- Sliding jaw of a bench vise, 3,000 a year. It is pushed by a screw and carried on a round tube.
- Datum: screw axis and gripping face, depth positive away from the work.
- Jaw face: 102 x 25 x 11 mm, top 116 mm above the axis; two M6 x 16 screws 50 mm apart, 103.5 mm up.
- Tube: 55.06 mm over its last 56 mm, then 54.92 mm; end at 72 mm depth, held for good. A slot in its underside, 8.03 mm wide, runs 59 mm from that end and must stand exactly at the bottom.
- Screw: 22.2 mm shank. A 32 mm washer pushes towards the work at 88 mm; the 40 mm collar behind it ends at 98 mm.
- Retaining plate: 70 mm across, 4.76 mm thick, back at 98.5 mm; three M5 x 12 screws on 27 mm radius, at the top and 135 degrees either side.
- Shut, the fixed half's nose stops 0.8 mm short of the gripping plane.
- Grip: 14 kN. Hammer knocks.

At 14 kN, 103.5 mm above the axis, this jaw bends and gets hit, so it is ductile iron, sand cast with a cored socket. The neck is 63 mm wide under horns that back the insert, with draft from the middle plane.

The 55 mm socket is 72 mm deep. Its first 16 mm are opened to 55.3 mm, so only the solid hub grips the tube, with 0.06 mm interference. A hole for an 8 mm dowel comes up from below at 18 mm depth. The dowel enters the tube's slot before the press fit grips, and keeps the jaw upright.

Between socket and screw pocket stands a 16 mm wall with a 23 mm hole; the washer pushes on it. The pocket is 42 mm wide and 10.5 mm deep, which leaves the collar 0.5 mm of play under the plate. A round stub ends 2 mm behind the gripping face, clear of the nose. Boring and milling from behind and from the front leave the rest painted.

The part in build123d (millimetres):

```python
"""Moving jaw."""

from math import cos, radians, sin, tan
from build123d import *

DRAFT, DOME, BLEND, EDGE = 1.2, 5, 5, 3
STOCK = 2.5  # on cast faces that are machined
JAW_W, JAW_TOP = 102, 116
INSERT_T = 11
INSERT_H = 25
INSERT_SCREW_Y = 25
LIP, CHIN_Z, THROAT, NECK_W = 3, 79, 26, 63
CROWN, CROWN_R, CROWN_ANGLE = (12, 119), 48, 52
HORN_DEPTH, HORN_Z, HORN_R, HORN_TAPER, HORN_BLEND = 50, 82, 14, 4, 10
NECK_FOOT = (82, 46)
HUB_FRONT, STUB_D, STUB_END = 104, 59, 2  # the stub stays clear of the nose when the jaws are shut
HUB = [(11, 43.5), (50, 46), (103, 41)]  # depth, radius
SLOPE_FOOT = (103, 20)
SOCKET_DEPTH, MOUTH_D, MOUTH_DEPTH = 72, 55.3, 16  # the mouth is relieved, so that only the solid hub grips the slide
GUIDE_PIN_D = 8
GUIDE_PIN_DEPTH = 18
POCKET_D, POCKET_DEPTH, SHANK_HOLE_D = 42, 10.5, 23
BORE_D = 55
RETAINER_D = 70
RETAINER_SEAT = 5.5
RETAINER_PLAY = 1
RETAINER_SCREW_R = 27
RETAINER_ANGLES = (-135, 0, 135)
DOWEL_GRIP = 0.01
INSERT_TAP = (6, 1, 14, 18)
RETAINER_TAP = (5, 0.8, 12, 15)
INSERT_Z, LEDGE_Z = JAW_TOP - INSERT_H / 2, JAW_TOP - INSERT_H
RETAINER_DEPTH = HUB_FRONT - RETAINER_SEAT
RETAINER_SCREWS = [(RETAINER_SCREW_R * sin(radians(a)), RETAINER_SCREW_R * cos(radians(a))) for a in RETAINER_ANGLES]
UP = (Align.CENTER, Align.CENTER, Align.MIN)
DOWN = (Align.CENTER, Align.CENTER, Align.MAX)


def turned(*corners, axis=Axis.X):
    """A round solid from the corners of its half section: (x, radius) about x, or (radius, z) about z. A third number rounds the corner."""
    with BuildPart() as solid:
        with BuildSketch(Plane.XZ) as section:
            Polygon(*[corner[:2] for corner in corners], align=None)
            for *at, radius in [corner for corner in corners if len(corner) == 3]:
                fillet(section.vertices().sort_by_distance(at)[0], radius)
        revolve(axis=axis)
    return solid.part


def blind_hole(d, under, depth, drill):
    """A tapped or reamed hole down from z = 0, drilled under size and ending in the drill's point."""
    r = (d - under) / 2
    return turned((0, 0), (0, -drill - r * tan(radians(20))), (r, -drill), (r, -depth), (d / 2, -depth), (d / 2, 0), axis=Axis.Z)


def upright(*back):
    """The near half of a jaw's head and neck, gripping toward -x. back is the outline from the foot of its slope on."""
    half = JAW_W / 2 + STOCK
    end = Plane.XZ.offset(half)
    with BuildPart() as jaw:
        with BuildSketch(Plane.XZ) as side:
            with BuildLine():
                Polyline((THROAT, 0), (THROAT, CHIN_Z), (LIP, CHIN_Z), (LIP, CROWN[1]), CROWN)
                crown = JernArc(CROWN, (1, 0), CROWN_R, -CROWN_ANGLE)
                TangentArc(crown @ 1, back[0], tangent=crown % 1)
                Polyline(*back, (THROAT, 0))
            make_face()
            fillet([v for v in side.vertices() if (round(v.X), round(v.Y)) in ((THROAT, CHIN_Z), NECK_FOOT)], EDGE + 1)
        extrude(amount=half, dir=(0, -1, 0))
        draft(jaw.faces().filter_by(Axis.Y, reverse=True), Plane.XZ, DRAFT)
        # The side is scooped away to the neck's width, and leaves the horn that backs the insert
        with BuildPart(mode=Mode.SUBTRACT) as scoop:
            with BuildSketch(end):
                with BuildLine():
                    chin = Line((-20, HORN_Z), (HORN_DEPTH - HORN_R, HORN_Z))
                    horn = JernArc(chin @ 1, (1, 0), HORN_R, 120)
                    out = PolarLine(horn @ 1, 30, direction=horn % 1)
                    Polyline(out @ 1, (200, (out @ 1).Y), (200, -20), (-20, -20), chin @ 0)
                make_face()
            extrude(amount=half - NECK_W / 2, dir=(0, 1, 0))
            draft(scoop.faces().filter_by(Axis.Y, reverse=True), end, -HORN_TAPER)
            fillet(scoop.faces().sort_by(Axis.Y)[-1].edges(), HORN_BLEND)
        cheek = jaw.faces().filter_by(Axis.Y).sort_by(Axis.Y)[1].edges()
        fillet(cheek.filter_by(Axis.Z) + cheek.filter_by(GeomType.CIRCLE).sort_by(SortBy.LENGTH)[-1:], EDGE)
    return jaw.part


def barrel(rows):
    """The near half of a cast barrel through rows of (x, radius), with domed and rounded ends."""
    (start, r0), (end, r1), rise = rows[0], rows[-1], tan(radians(DOME))
    with BuildPart() as solid:
        with BuildSketch(Plane.XZ) as section:
            with BuildLine():
                Spline(*rows)
                Polyline(rows[0], (start - r0 * rise, 0), (end + r1 * rise, 0), rows[-1])
            make_face()
            fillet(section.vertices().sort_by(Axis.Y)[2:], EDGE)
        revolve(axis=Axis.X, revolution_arc=180)
    return solid.part


def seams(builder):
    """The edges where the last two shapes met, off the middle plane."""
    return [e for e in builder.edges(Select.NEW) if e.center().Y < -1]


def insert_seat():
    """What is cut from a jaw that grips toward -x: its top and ends, the insert's ledge and two M6 holes."""
    with BuildPart() as cut:
        with Locations((0, 0, CHIN_Z)):
            Box(2 * (HORN_DEPTH + 5), JAW_W + 10, JAW_TOP, align=UP)
        with BuildSketch(Plane.XZ):
            Polygon((-60, 0), (-60, LEDGE_Z), (INSERT_T, LEDGE_Z), (INSERT_T, JAW_TOP), (60, JAW_TOP), (60, 0), align=None)
        extrude(amount=JAW_W / 2, both=True, mode=Mode.SUBTRACT)
        with Locations(*[Plane((INSERT_T, y, INSERT_Z), z_dir=(-1, 0, 0)) for y in (-INSERT_SCREW_Y, INSERT_SCREW_Y)]):
            add(blind_hole(*INSERT_TAP))
    return cut.part


def jaw_casting():
    """The moving jaw as cast, gripping toward -x, with its origin on the screw under the gripping face."""
    with BuildPart() as jaw:
        add(barrel(HUB))
        add(upright(SLOPE_FOOT, (SLOPE_FOOT[0], 0)))
        fillet(seams(jaw), BLEND)
        mirror(about=Plane.XZ)
        add(turned((STUB_END - 2 * STOCK, 0), (STUB_END - STOCK + 0.5, STUB_D / 2), (THROAT, STUB_D / 2), (THROAT, 0)))
        fillet(jaw.edges(Select.NEW), EDGE - 1)
    return jaw.part


with BuildPart() as jaw:
    add(jaw_casting())
    split(bisect_by=Plane.YZ.offset(STUB_END))
    add(insert_seat(), mode=Mode.SUBTRACT)
    with Locations(Plane.YZ):
        Hole(SHANK_HOLE_D / 2)
        Cylinder(BORE_D / 2, SOCKET_DEPTH, align=UP, mode=Mode.SUBTRACT)
        Cylinder(MOUTH_D / 2, MOUTH_DEPTH, align=UP, mode=Mode.SUBTRACT)
    with Locations((GUIDE_PIN_DEPTH, 0, 0)):
        Cylinder((GUIDE_PIN_D - DOWEL_GRIP) / 2, BORE_D, align=DOWN, mode=Mode.SUBTRACT)
    with Locations(Plane.YZ.offset(RETAINER_DEPTH)):
        Cylinder((RETAINER_D + RETAINER_PLAY) / 2, 10, align=UP, mode=Mode.SUBTRACT)
        Cylinder(POCKET_D / 2, POCKET_DEPTH, align=DOWN, mode=Mode.SUBTRACT)
        with Locations(*RETAINER_SCREWS):
            add(blind_hole(*RETAINER_TAP), mode=Mode.SUBTRACT)

result = jaw.part
```
